In a pool robot, a lift-out filter basket sits over an intake neck. Dirty water must not slip between the two and reach the pump unfiltered. Datum: the neck's centre, with z = 0 on the ledge round its foot; mm.

- The neck is 130 × 46 outside with 8 mm corners, and 0.3 larger at its foot, where a 1.1 fillet runs out onto the ledge.
- The ledge is 7 wide all round.
- The basket's flat underside comes to rest at z 2.7. It starts 0.7 outside the neck.
- Closing force is limited to about 100 N, as a lid shut by thumb supplies it.
- The seal stays on the ledge when the basket is lifted out, and recovers every time.
- Chlorinated water; 20,000 a year.

The gap is 2.7 mm and the closing force small, so a solid rubber ring would be too stiff. I take closed-cell EPDM foam, which doesn't soak up water and stands chlorine. At 4 mm thick it is squeezed by 1.3 mm, a third of its height, which leaves room for uneven mouldings.

The ring is 6 mm wide, with a window of 131 × 47 mm that clears the neck's wall. Its inner 0.7 mm rides up the fillet by at most 0.3 mm; the basket's underside starts 0.2 mm outside the window's edge, where the rise is down to 0.14 mm, so the foam there is squeezed by at most 1.4 mm instead of 1.3, and the other 5.3 mm lie flat. Its area is 143 × 59 − 131 × 47 = 2280 mm², less 120 mm² for the rounded corners: 2160 mm². At roughly 0.04 MPa for such foam the lid has to supply about 86 N, to be confirmed with the chosen grade.

It is flat with one thickness, so a steel-rule die cuts it from sheet. Adhesive on the back holds it to the ledge.

CAD program (build123d, mm):

```python
"""Intake gasket."""

from build123d import *

INTAKE_W = 130
INTAKE_L = 46
GASKET_W = 6
GASKET_T = 4


def rounded(plan, radii, z=0, inset=0, least=0.3):
    """Rectangle x0, x1, y0, y1 at height z; radii: one, or those of the front and rear corners."""
    x0, x1, y0, y1 = plan
    front, rear = radii if isinstance(radii, tuple) else (radii, radii)
    with BuildSketch(Plane.XY.offset(z)) as sketch:
        with Locations(((x0 + x1) / 2, (y0 + y1) / 2)):
            Rectangle(x1 - x0 - 2 * inset, y1 - y0 - 2 * inset)
        fillet(sketch.vertices().group_by(Axis.Y)[0], max(front - inset, least))
        fillet(sketch.vertices().group_by(Axis.Y)[-1], max(rear - inset, least))
    return sketch.sketch


def around(x, y, w, l):
    return x - w / 2, x + w / 2, y - l / 2, y + l / 2


neck = around(0, 0, INTAKE_W, INTAKE_L)
with BuildPart() as gasket:
    with BuildSketch():
        add(rounded(neck, 8, inset=-GASKET_W - 0.5))
        add(rounded(neck, 8, inset=-0.5), mode=Mode.SUBTRACT)
    extrude(amount=GASKET_T)

result = gasket.part
```
